- Upper cross member of a grab that is lowered to 20 m under water. Positions are from its middle.
- Ends: welded between two side plates that stand 3,200 mm apart.
- Below: two uprights at ±1,200 mm, each 200 mm front to back and 150 mm wide, welded to its underside. Their front and rear faces should run on flush.
- On top: two lifting eyes at ±1,450 mm. One may have to take 40 kN upward.
- Front: cylinder brackets at ±1,200 mm, a valve plate and hose posts, all welded on.
- Rear: upright bars are welded on, lapping 120 mm up from the underside.
- No water may get inside, since it would rust there and add weight.
- 12 a year.

Many things are welded to this beam, so it needs flat faces on all sides. A rectangular hollow section gives them: 200 × 150 × 5 in S355, sawn to 3,200 mm. The 200 mm width matches the uprights, and the 150 mm height leaves room for the bars' 120 mm lap.

Lifting hardly strains it. An eye at 1,450 mm sits between an upright at 1,200 and a side plate at 1,600, so 40 kN gives 40 × 0.25 × 0.15 / 0.4 = 3.75 kN m. Over a section modulus of 166,000 mm³ that is 23 MPa.

Water pressure sets the wall. At 20 m, 0.2 MPa presses on a face 190 mm wide inside: 0.2 × 190² / (2 × 5²) = 144 MPa. A 3 mm wall would see about 420 MPa and yield.

The side plates close both ends, and the beam has no holes, so continuous welds keep it dry. It is coated with epoxy after welding.

CAD program (CadQuery, mm):

```python
"""Top beam. It runs along z from one end, so its middle is at z = 1600; x points to the front and y up."""

import cadquery as cq

GRAB_HALF = 1750
OUTER_T = 10
INNER_T = 5
COLUMN_GAP = 135
BEAM_HALF = GRAB_HALF - OUTER_T - COLUMN_GAP - INNER_T
TOP_BEAM = (200, 150, 5, 10)


def hollow_section(width, height, wall, radius, length):
    outer = cq.Workplane("XY").rect(width, height).extrude(length).edges("|Z").fillet(radius)
    inner = (
        cq.Workplane("XY")
        .rect(width - 2 * wall, height - 2 * wall)
        .extrude(length)
        .edges("|Z")
        .fillet(radius - wall)
    )
    return outer.cut(inner)


result = hollow_section(*TOP_BEAM, 2 * BEAM_HALF)
```
